In a toy car's open leg, an upper and a lower arm need a tie between them, braced back to the body. It should look like a rubber-booted damper. Datum: the car's middle at axle height, x forward, y left, z up.

- Arms: bosses 7.8 mm across at (69.2, 34.5) end at z 24.6 and z −20, where their holes are 2.9 mm. Screws of 2.6 mm, thread-forming, reach 7 mm past z 25.2 and z −20.6.
- Body: two square sockets at y 19, z ±8, 3.12 mm across flats, open at x 49.6 and running in to x 44.9. The tie must stay in them by itself until the arms are on.
- The arms may pull it with 70 N along z.
- Motor wires pass between body and post near z 0.
- A moving arm passes the post's axis at 7 mm, and near z 0 a motor housing passes it at 4.5 mm.
- 200,000 left-hand pieces a year.

A post and two links in one ABS moulding replace a damper, its boots and two rods.

The post has a 5 mm core. With the hole through it about 16 mm² remains, so 70 N gives some 4 MPa. Its ends swell into ribbed boots 11.4 mm across, five ribs above and three below. They look like rubber and give the screws enough plastic to grip. They stay clear of the moving arm, 5.7 mm against 7 mm, and the core clears the motor housing, 2.5 mm against 4.5 mm. A cup 0.6 mm deep in each end finds the arm's boss, with 0.25 mm of play a side. The screw has only 0.15 mm a side in the arm's hole, so the cup takes no side load off it: the clamped faces carry that by friction, and the screw carries what they can't hold.

The links leave the post at z 8 and −8, and the wires pass between them. Each ends in a 3.2 mm round peg. In the square socket it is pressed by 0.04 mm a side on four lines, which holds the piece while the arms are fitted. A collar on each link stops it at the body. A short web joins the links at the post.

The part in CadQuery (millimetres):

```python
"""Post LH."""

import math
import cadquery as cq

PILOT_D = 2.1
TUB_X = 47.4
POST_AT = (69.2, 34.5)
POST_D, POST_BOSS_D, POST_WEB = 5, 8, (3, 1.7, 11)  # between the links: its reach, half thickness and half height
BOOT_D, BOOT_ROOT_D, BOOT_PITCH = 11.4, 8.6, 2.8
UPPER_BOOT_Z, UPPER_BOOT_RIBS, LOWER_BOOT_Z, LOWER_BOOT_RIBS = 12.6, 5, -20.6, 3
POST_TOP_Z = UPPER_BOOT_Z + (UPPER_BOOT_RIBS - 0.5) * BOOT_PITCH
LINK_Y, LINK_Z, LINK_ELBOW_X, LINK_D, LINK_PEG_D, LINK_COLLAR_X = 19, 8, 56, 3.4, 3.2, 49.6
LINK_ELBOW, LINK_KNUCKLE = (LINK_ELBOW_X, LINK_Y), (POST_AT[0] - POST_D / 2, POST_AT[1])


def turned(points, plane):
    """A profile of r and z, revolved about the plane's z."""
    profile = cq.Workplane("XZ").polyline(points).close().revolve(360, (0, 0, 0), (0, 1, 0))
    return cq.Workplane(obj=profile.val().moved(cq.Location(plane)))


def facing_x(y=0, z=0, way=1):
    """A place whose z runs along the car."""
    return cq.Plane((0, y, z), (0, way, 0), (way, 0, 0))


def boot(z0, count):
    """The profile of a ribbed boot, from the bottom up."""
    rib = [(BOOT_ROOT_D / 2, -0.3), (BOOT_D / 2 - 0.4, 0), (BOOT_D / 2, 0.45), (BOOT_D / 2, 0.95), (BOOT_D / 2 - 0.4, 1.4), (BOOT_ROOT_D / 2, 1.7)]
    return [(r, z0 + k * BOOT_PITCH + z) for k in range(count) for r, z in rib][1:-1]


def post_web():
    """The web between the links, with a slight ridge down its middle."""
    web, half, height = POST_WEB
    knuckle = cq.Vector(*LINK_KNUCKLE, 0)
    along = (cq.Vector(*LINK_ELBOW, 0) - knuckle).normalized()
    root, tip = ((knuckle + along * s, inward) for s, inward in ((-0.7, 0), (web, 0.2)))

    def corner(end, side, way):
        p, inward = end
        return cq.Vector(p.x + inward * abs(side), p.y + side * half, way * (height - 0.1 * abs(side)))

    outlines = [[(root, -1, 1), (root, 0, 1), (root, 1, 1), (root, 1, -1), (root, 0, -1), (root, -1, -1)]]
    for side in (-1, 1):
        outlines.append([(tip, 0, 1), (tip, side, 1), (tip, side, -1), (tip, 0, -1)])
        outlines.append([(root, side, 1), (tip, side, 1), (tip, side, -1), (root, side, -1)])
    for way in (1, -1):
        outlines += [
            [(root, 0, way), (root, 1, way), (tip, 0, way)],
            [(root, 1, way), (tip, 1, way), (tip, 0, way)],
            [(root, 0, way), (tip, 0, way), (tip, -1, way)],
            [(root, 0, way), (tip, -1, way), (root, -1, way)],
        ]
    faces = [cq.Face.makeFromWires(cq.Wire.makePolygon([corner(*c) for c in outline], close=True)) for outline in outlines]
    return cq.Workplane(obj=cq.Solid.makeSolid(cq.Shell.makeShell(faces)))


def post():
    r, elbow, reach = POST_D / 2, LINK_ELBOW, math.dist(LINK_ELBOW, LINK_KNUCKLE)
    lower, upper = boot(LOWER_BOOT_Z, LOWER_BOOT_RIBS), boot(UPPER_BOOT_Z, UPPER_BOOT_RIBS)
    strut = turned(
        [(0, LOWER_BOOT_Z), *lower, (r, lower[-1][1] + 0.6), (r, UPPER_BOOT_Z - 0.6), *upper, (0, POST_TOP_Z)],
        cq.Plane((*POST_AT, 0)),
    )
    strut = strut.union(post_web())
    link_way = (LINK_KNUCKLE[0] - elbow[0], LINK_KNUCKLE[1] - elbow[1], 0)
    for z in (LINK_Z, -LINK_Z):
        peg, x = LINK_PEG_D / 2, LINK_COLLAR_X + 0.1
        strut = strut.union(turned(
            [(0, TUB_X - 2), (peg - 0.4, TUB_X - 2.02), (peg, TUB_X - 1.5), (peg, x - 0.05), (3.1, x), (3.1, x + 1.9), (2.1, x + 2.3), (2.1, LINK_ELBOW_X), (0, LINK_ELBOW_X)],
            facing_x(LINK_Y, z),
        ))
        for x, y in (elbow, LINK_KNUCKLE):
            strut = strut.union(cq.Workplane(origin=(x, y, z)).sphere(2.2))
        strut = strut.union(turned(
            [(0, 0), (LINK_D / 2, 0), (LINK_D / 2, reach * 0.42), (2.1, reach * 0.42 + 1), (2.1, reach), (0, reach)],
            cq.Plane((*elbow, z), (0, 0, 1), link_way),
        ))
    for core in post_cores():
        strut = strut.cut(core)
    return strut


def post_cores():
    """At each end a cup for the arm's boss, and the screw's hole."""
    cores = []
    for end, way in ((POST_TOP_Z, 1), (LOWER_BOOT_Z, -1)):
        middle, cup = (POST_TOP_Z + LOWER_BOOT_Z) / 2, POST_BOSS_D / 2 + 0.15
        cores.append(turned(
            [(0, middle), (PILOT_D / 2 - 0.15, middle), (PILOT_D / 2 + 0.08, end - way * 0.6), (cup, end - way * 0.6), (cup + 0.1, end + way), (0, end + way)],
            cq.Plane((*POST_AT, 0)),
        ))
    return cores


result = post()
```
